The left forearm of a toy robot is a barrel about 50 mm thick in two halves; this is the front one. In mm from the forearm's axis at elbow height: outward, forward, down.
- Elbow stem, 12 by 12: from 3 inward to 9 outward, from the seam plane to 12 forward, ending 53 down. Cross holes for 2.6 screws at 36 and 50 down.
- Trim band above: its slanted foot crosses the axis 12 down, and rises 0.58 per mm outward and 0.33 per mm rearward. Its spigot, 41.8 across, reaches 31 down and has to be centred.
- Cuff below: 49.6 across, upper face 70 down, with a lug 2.4 thick in the seam plane at 12 outward, 60 down.
- The rear half closes from behind with the screws.
- Load: 70 N sideways, 127 below the elbow.
- White, 50,000 a year.

Three neighbours meet in this shell, and all can be laid in from behind. That makes it a half barrel in ABS, parted in the seam plane, with every rib and post along the mould's opening direction.

The worst load is the sideways pull. The stem lies between two walls, held by cross ribs 1.1 mm thick at 33.5, 43 and 52.5 down. The lowest takes 70 × (127 − 33.5) / 19 = 340 N and hands it to the shell, so the two screws through the stem only clamp.

A third post, ending just short of the seam, clamps the cuff's lug. A ring rib at 30 down centres the band's spigot with 0.15 mm of play. The upper edge follows the band's slant, the lower one the cuff's face.

The barrel swells to a radius of 24.9 mm. Its wall is 2 mm at the seam, where the halves interlock, and 1.5 at the crown, which saves mass on a moving arm. A shallow styling line crosses the front.

The part in build123d (millimetres):

```python
"""Left forearm front."""

import math
from functools import cache
from build123d import *

FRONT, REAR = -1, 1  # the shell halves, along y
X, Y, Z = Vector(1, 0, 0), Vector(0, 1, 0), Vector(0, 0, 1)
WALL = 2.0
THIN = 1.5
SLOPE = math.tan(math.radians(0.7))  # least draft
PLAY = 0.15
LIP_HEIGHT, LIP_INSET, GROOVE_INSET = 1.4, 1.1, 0.95  # step joint of the shell halves
THIN_INSET = 1.2
LUG = 2.4  # tongues that the shell screws clamp
POST_FACE = LUG / 2 + 0.02
BIG = (2.6, 2.1, 2.9, 5.4)
WELL_D, WELL_FLOOR = 5.4, 2.0
CORE_PIN, POST_BORE = 10.5, (3.6, 14)  # a core pin's length over its root's diameter; the wide first step in a long post
RIB, LEAD_IN = 0.9, 0.5
ELBOW_R = 13
FOREARM_OFFSET, FOREARM_LENGTH, CUFF_LENGTH = (3, 6), 89, 19
FOREARM = ((14, 22.6), (-35, 24.8), (-76, 24.3))  # height and radius of its barrel
BAND_FOOT = -12
BAND_SLANT = (0.58, 0.33)
BAND_END = -31
BAND_SPIGOT_R = 20.9
STEM_WIDTH = 12
STEM_THICK = 12
CAP_HOLES = (36, 50)
CAP_BULKHEADS = (33.5, 43, 52.5)
BULKHEAD = 1.1
ELBOW_FACE = 0.05
CUFF_SCREW = (12, -60)


def cone(at, way, d, length, lean=1):
    """A round feature of diameter d at its start; it widens (1) or narrows (-1) by the draft, or is straight (0)."""
    plane = Plane(at, z_dir=way)
    return Solid.make_cone(d / 2, d / 2 + lean * SLOPE * length, length, plane) if lean else Solid.make_cylinder(d / 2, length, plane)


def block(x, y, z, way=Z, lean=0):
    """A box over three spans. It has these sizes at the end from which it runs along way, and leans like a cone."""
    spans, axis = [sorted(x), sorted(y), sorted(z)], [abs(v) for v in way].index(1)
    ends, across = spans[axis][::round(sum(way))], [k for k in range(3) if k != axis]
    outlines = []
    for end, grow in zip(ends, (0, lean * SLOPE * abs(ends[1] - ends[0]))):
        corners = [{axis: end, **{k: spans[k][j] + grow * (2 * j - 1) for k, j in zip(across, pick)}} for pick in ((0, 0), (1, 0), (1, 1), (0, 1))]
        outlines.append(Wire.make_polygon([(c[0], c[1], c[2]) for c in corners]))
    return Solid.make_loft(outlines, ruled=True)


def about(middle, size):
    return middle - size / 2, middle + size / 2


ALL = about(0, 700)


def oblong(x, y):
    return [(x[0], y[0]), (x[1], y[0]), (x[1], y[1]), (x[0], y[1])]


def flats(x, z, inset, half):
    """The drafted flat faces that bound one shell half."""
    lead = 12
    grow = lead * SLOPE - inset
    return block((x[0] - grow, x[1] + grow), (-half * lead, half * 90), (z[0] - grow, z[1] + grow), Y * half, -1)


def beyond(half, y=0):
    return block(ALL, (y, half * 200), ALL)


def half_shell(body, half, hollow=None):
    """The front or rear half of a hollow body; the rear one's lip enters a step in the front one."""
    with BuildPart() as shell:
        add(body(0, half) & beyond(half))
        if half == REAR:
            add(body(LIP_INSET, half) & beyond(REAR, -LIP_HEIGHT))
        else:
            add(body(GROOVE_INSET, half) & beyond(REAR, -LIP_HEIGHT - 0.1), mode=Mode.SUBTRACT)
        add(hollow or body(WALL, half), mode=Mode.SUBTRACT)
    return shell.part


def light_shell(body, half):
    """A half shell whose core stands deeper, so that the wall thins toward the crown."""
    return half_shell(body, half, Pos(Y * half * (WALL - THIN)) * body(WALL, half))


def pilot(at, way, screw, depth):
    return cone(at, way, screw[1], depth, -1)


def add_posts(places, way, inside, screw=BIG, depth=None, bore=0):
    """Screw bosses that run from their faces along way into the wall. Without a depth they are cored down to it; bore: the length of a wide first step."""
    add([inside & cone(at, way, screw[3], 70) for at in places])
    reach = CORE_PIN * (POST_BORE[0] if bore else screw[1]) - bore
    add([pilot(at, way, screw, depth) if depth else inside & pilot(Vector(at) + way * bore, way, screw, reach) for at in places], mode=Mode.SUBTRACT)
    if bore:
        add([cone(at, way, POST_BORE[0], bore, -1) for at in places], mode=Mode.SUBTRACT)


def well(at, way, grow=0.0):
    """The hole in which a shell screw sinks; grown, it reaches into the well's wall and floor."""
    return cone(Vector(at) + way * (WELL_FLOOR - grow), way, WELL_D + 2 * grow, 90)


def add_wells(places, way, inside):
    """Tubes that run from their floors along way out through the wall."""
    add([inside & cone(at, way, WELL_D + 2 * THIN, 90) for at in places])
    add([well(at, way) for at in places], mode=Mode.SUBTRACT)
    add([cone(at, way, BIG[2], 3, 0) for at in places], mode=Mode.SUBTRACT)


def add_fixings(places, half, inside, bore=0):
    """Bosses in a front half, wells in a rear one."""
    if half == FRONT:
        add_posts(places, -Y, inside, bore=bore)
    else:
        add_wells(places, Y, inside)


def beside_lugs(places, half, y=0):
    return [(x, y + half * POST_FACE, z) for x, z in places]


STEM_HOLE, STEM_FACE = STEM_WIDTH / 2 + 0.1, STEM_THICK / 2 + 0.02
CAP_IN_FOREARM = Location(Plane(-Vector(FOREARM_OFFSET), x_dir=-Z, z_dir=X))


def stem_fixings(link, holes, half):
    return [(link * Pos(x, half * STEM_FACE, STEM_HOLE)).position for x in holes]


def forearm_fixings(half):
    return [*beside_lugs([CUFF_SCREW], half), *stem_fixings(CAP_IN_FOREARM, CAP_HOLES, half)]


def add_stem_socket(link, bulkheads, inside):
    """Two walls on bulkheads hold the flanks of an elbow link's stem, so that its screws only clamp"""
    flanks, deep = (ELBOW_FACE - 0.02, STEM_WIDTH + 0.02), (STEM_FACE - LIP_HEIGHT - 0.3, -30)
    long = (bulkheads[0] - BULKHEAD / 2, bulkheads[-1] + BULKHEAD / 2)
    walls = [block(long, deep, (z, z + out * BULKHEAD), -Y, 1) for z, out in zip(flanks, (-1, 1))]
    ribs = [block(about(x, BULKHEAD), deep, about(0, 90), -Y, 1) for x in bulkheads]
    room = block((ELBOW_R, bulkheads[-1] + BIG[3]), (-STEM_FACE - 0.1, STEM_FACE), flanks, Y, 1)
    mouth = Solid.make_loft([Wire.make_polygon([(x, deep[0] + grow - LEAD_IN, z) for x, z in oblong((ELBOW_R, long[1] + 1), (flanks[0] - grow, flanks[1] + grow))])
                             for grow in (-0.2, 1)], ruled=True)
    add(inside & (link * walls[0].fuse(walls[1], *ribs).cut(room, mouth)))


@cache
def forearm_barrel(inset, half=FRONT):
    points = [Vector(r - inset, 0, z) for z, r in FOREARM]
    section = Face(Wire([Edge.make_three_point_arc(*points), *Wire.make_polygon([points[2], Z * points[2].Z, Z * points[0].Z, points[0]], close=False).edges()]))
    return Solid.revolve(section.rotate(Axis.Z, -90 * half), 360, Axis.Z)


def over_slant(z):
    """All that lies above the band's slanted plane, which crosses the forearm's axis at z."""
    return Plane((0, 0, z), z_dir=(-BAND_SLANT[0], -BAND_SLANT[1], 1)) * block(about(0, 200), about(0, 200), (0, 90))


def over_cuff(half):
    return flats(ALL, (CUFF_LENGTH - FOREARM_LENGTH + 0.03, 60), 0, half)


def band_spigot(grow=0.0):
    return cone((0, 0, BAND_END), Z, 2 * (BAND_SPIGOT_R + grow), 35)


@cache
def forearm_half(half):
    inside = forearm_barrel(THIN_INSET, half)
    with BuildPart() as part:
        add(light_shell(forearm_barrel, half))
        add(over_cuff(half), mode=Mode.INTERSECT)
        add(over_slant(BAND_FOOT - 0.05), mode=Mode.SUBTRACT)
        ring = block(about(0, 60), (half * 2, half * 30), about(BAND_END + 1, RIB), Y * half, 1)  # it centres the band
        add(inside & (ring - band_spigot(PLAY)))
        if half == FRONT:
            add_stem_socket(CAP_IN_FOREARM, CAP_BULKHEADS, inside)
        add_fixings(forearm_fixings(half), half, inside)
        if half == FRONT:  # styling line
            line = Plane((19, -12, -6), z_dir=(0.9, 0, -0.4)) * block(about(0, 120), about(0, 120), about(0, 0.7))
            add((line & block((0, 19), (-10, -30), (-60, 0))) - forearm_barrel(0.25), mode=Mode.SUBTRACT)
    return part.part


result = forearm_half(FRONT)
```
